Fitters reach the base joint's screws through a hatch on top of a robot's shoulder, and this part closes it. The seat has a ridge: level in front, sloping down at 25° behind. A 2 mm gasket on it is to be squeezed to 1.7 mm. The milled seat is 102 mm wide from 54 mm ahead of the ridge to 26 mm down the slope, between upright walls. Further back the body is 136 mm wide and ends in a Ø228 round about an upright axis 3 mm ahead of the ridge. M3 threads lie at 45 mm forward, 42 to each side, and down the slope at 24 mm (45.5 to each side), 80 mm (46 to each side) and 114 mm (centre). Expect weld spatter and knocks. 300 a year.

Two flat faces at 25° call for one sheet with one bend. A casting would need a pattern and facing for the same shape.

I use 3 mm 5052-H32, which bends well and shrugs off knocks. The inside radius is 4 mm. The sheet lies 1.7 mm above the ridge, so the round clears it and the gasket carries on beneath.

In front the lid is 100 mm wide, 1 mm clear of the seat's edge on each side. From 32 mm down the slope, behind the upright walls, it steps out to 135 mm to cover the body's full width. The back edge is an arc that follows the round body and ends 121.5 mm from the ridge, 1 mm short of the seat's edge. As the sheet is cut square and lies on a slope, its top edge still stands about 1 mm outside the body. Free corners are rounded 8 mm.

Seven Ø3.4 holes take M3 screws: two in front, where the lid is short, and five on the long slope. It is tumbled and painted.

CAD program (CadQuery, mm):

```python
"""Shoulder lid."""

import math
import cadquery as cq

SQUEEZED = 1.7
CLEARANCE = {2: 2.4, 3: 3.4, 4: 4.5, 5: 5.5, 6: 6.6, 8: 9}


def both(*points):
    """Points and their mirror images in the x axis."""
    return [(x, side * y) for x, y in points for side in ((1, -1) if y else (1,))]


TURRET_HALF = 68
LID_T = 3
LID_SLOPE = 25
LID_R = 4
LID_FRONT, LID_HALF, LID_WIDE_FROM = 53, 50, 32  # between the cheeks
LID_LEVEL_SCREWS, LID_SLANT_SCREWS = both((45, 42)), both((-80, 46), (-24, 45.5), (-114, 0))
LID_BACK, LID_CORNER, LID_RIM = -121.5, -97, 8  # along the slant


def bent_lid(thick, lift, radius):
    """The ridge of the shoulder's seat is the origin."""
    bend, half = (radius - lift) * math.tan(math.radians(LID_SLOPE / 2)), TURRET_HALF - 0.5
    front = (
        cq.Workplane("XY", origin=(bend, 0, lift))
        .box(LID_FRONT - bend, 2 * LID_HALF, thick, centered=(False, True, False))
        .edges("|Z and >X")
        .fillet(LID_RIM)
        .faces(">Z")
        .workplane(origin=(0, 0, 0))
        .pushPoints(LID_LEVEL_SCREWS)
        .hole(CLEARANCE[3])
    )
    knee = (
        cq.Workplane("YZ", origin=(bend, 0, lift - radius))
        .moveTo(0, radius + thick / 2)
        .rect(2 * LID_HALF, thick)
        .revolve(LID_SLOPE, (0, 0, 0), (-1, 0, 0))
    )
    edge = [(LID_CORNER, half), (-LID_WIDE_FROM, half), (-LID_WIDE_FROM, LID_HALF), (-bend, LID_HALF)]
    back = (
        cq.Workplane("XY", origin=(0, 0, lift))
        .polyline(edge + [(x, -y) for x, y in edge[::-1]])
        .threePointArc((LID_BACK, 0), (LID_CORNER, half))
        .close()
        .extrude(thick)
        .edges("|Z and (not >X)")
        .fillet(LID_RIM)
        .faces(">Z")
        .workplane(origin=(0, 0, 0))
        .pushPoints(LID_SLANT_SCREWS)
        .hole(CLEARANCE[3])
        .rotate((0, 0, 0), (0, 1, 0), -LID_SLOPE)
    )
    return front.union(knee).union(back)


LID_SHEET = (LID_T, SQUEEZED, LID_R)

result = bent_lid(*LID_SHEET)
```
